Needed: 240 bearings a year, two per machine, for the worm shaft that tilts the vise on a measuring instrument. Fingers turn the shaft slowly from a knob at either end.

The shaft is stainless steel, 5.96 mm across. It runs through an anodised aluminium base whose side faces lie 64 mm to each side of the worm's middle. Each face has a bore, 10 mm across and 24 mm deep, on the shaft's axis. The knob's inner end, 15 mm across, stands 4 mm outside the face; a set screw holds the knob on the shaft, so this gap can be adjusted. The turntable's top is 16.7 mm below the axis.

The bearings must also locate the worm endways, because any end play shows up as tilt, at a wheel radius of 98 mm. For the thrust, take 50 N pressing down on the vise's end, 85 mm out from the tilt axis: 50 x 85 / 98 = 43 N. It reaches the bearing through the knob, which pushes inward.

One piece at each end can carry the shaft and take the thrust, if it is a flanged bush. It is turned from brass, so the stainless shaft doesn't run on aluminium, and the bore is reamed to 6 mm for 0.04 mm of running play. The bush is then blackened.

The flange is 3.98 mm thick in a 4 mm gap. That leaves 0.02 mm at each knob, 0.04 mm in all, or 0.02° of tilt at 98 mm. The base's width varies by more than that, so the play is set at assembly: one knob is clamped and held against its flange, and the other is pushed up to a 0.04 mm shim on its own flange before its set screw is tightened. At 19 mm across it backs the whole 15 mm knob face, and 43 N over that ring is only 43 / 148 = 0.3 MPa. The flange passes the thrust straight to the base's side face, so a set screw through the base is enough to keep the bush in.

The shank is 22 mm long and leaves 84 mm of shaft free between the two bushes. Held only at the side faces, 128 mm apart, the shaft would bend (128 / 84)³ = 3.5 times as far. At 9.97 mm across, with a 0.5 mm chamfer on its end, the shank slides in by hand.

The model, in OpenSCAD:

```openscad
// Worm bush. Carries the worm shaft; its plain flange stands on z = 0, the base's side face, and +z points out to the knob.

$fn = 96;

WORM_SHAFT_D = 6;
WORM_BUSH_D = 10;
WORM_BUSH_L = 22;
WORM_FLANGE_D = 19;
WORM_FLANGE_T = 3.98;

CHAMFER = 0.5;

module bush() {
    bore_r = WORM_SHAFT_D / 2;
    bush_r = (WORM_BUSH_D - 0.03) / 2;
    flange_r = WORM_FLANGE_D / 2;

    rotate_extrude()
        polygon([
            [bore_r, -WORM_BUSH_L],
            [bush_r - CHAMFER, -WORM_BUSH_L],
            [bush_r, -WORM_BUSH_L + CHAMFER],
            [bush_r, 0],
            [flange_r, 0],
            [flange_r, WORM_FLANGE_T - CHAMFER],
            [flange_r - CHAMFER, WORM_FLANGE_T],
            [bore_r, WORM_FLANGE_T]
        ]);
}

bush();
```
